Each paw of a 32 g walking toy needs a grip on the floor. The paw's hard sole has a pocket of 5 mm (fore and aft) by 6 mm, 0.6 mm deep, with 0.5 mm corners and sides that close in by 2°, and the sole is meant to stand 0.4 mm above the floor. The paw pushes backward about four times a second under some 0.2 N, on smooth tables and on play mats, and steps forward in between. A child leaning on the toy can put 25 N on one paw. The toy has four paws, so this is 1.2 million pieces a year.

Grip on a smooth table comes from a soft material, and grip on a mat from edges, so the pad is TPU with ribs.

The body is a plug of 4.9 × 5.9 × 0.6 mm. It leaves 0.05 mm all round for adhesive and follows the pocket's 2° taper. Five ribs run across the paw, 0.95 mm apart and 0.4 mm high, which sets the sole at its height.

Each rib rises gently from the front, 0.4 over 0.6 mm, and drops square at the back. The square face bites when the paw pushes backward, and the slope slides when it steps forward. The tips are 0.3 mm wide and 4.8 mm long, together 7.2 mm², so 25 N gives 3.5 MPa; if they flatten, the hard sole takes over.

The mould parts at the root of the ribs and needs no slide. One shape serves all four paws.

CAD program (CadQuery, mm):

```python
"""Sole pad. It grips a table, and its ribs lean backward to bite into a mat."""

import cadquery as cq

DRAFT = 1
FIT = 0.05  # each side of a bonded peg, tab or plug
SOLE_Z = 0.4  # the ribs of the pads stand this far out of the soles
PAD_L = 5
PAD_W = 6
PAD_H = 0.6
PAD_RIBS = 5


def pad_plug(height, grow=0):
    outline = (
        cq.Sketch()
        .rect(PAD_L + 2 * grow, PAD_W + 2 * grow)
        .vertices()
        .fillet(0.5 + grow)
        .reset()
    )
    return cq.Workplane("XY").placeSketch(outline).extrude(height, taper=2 * DRAFT)


pitch = PAD_L / PAD_RIBS
rib_profiles = (
    cq.Sketch()
    .rarray(pitch - 0.05, 1, PAD_RIBS, 1)
    .polygon(
        [
            (-pitch / 2 + 0.05, 0),
            (pitch / 2 - 0.35, -SOLE_Z),
            (pitch / 2 - 0.05, -SOLE_Z),
            (pitch / 2 - 0.05, 0),
            (-pitch / 2 + 0.05, 0),
        ]
    )
    .reset()
)
ribs = cq.Workplane("XZ").placeSketch(rib_profiles).extrude(PAD_W / 2 - 0.6, both=True)

result = pad_plug(PAD_H, -FIT).union(ribs)
```
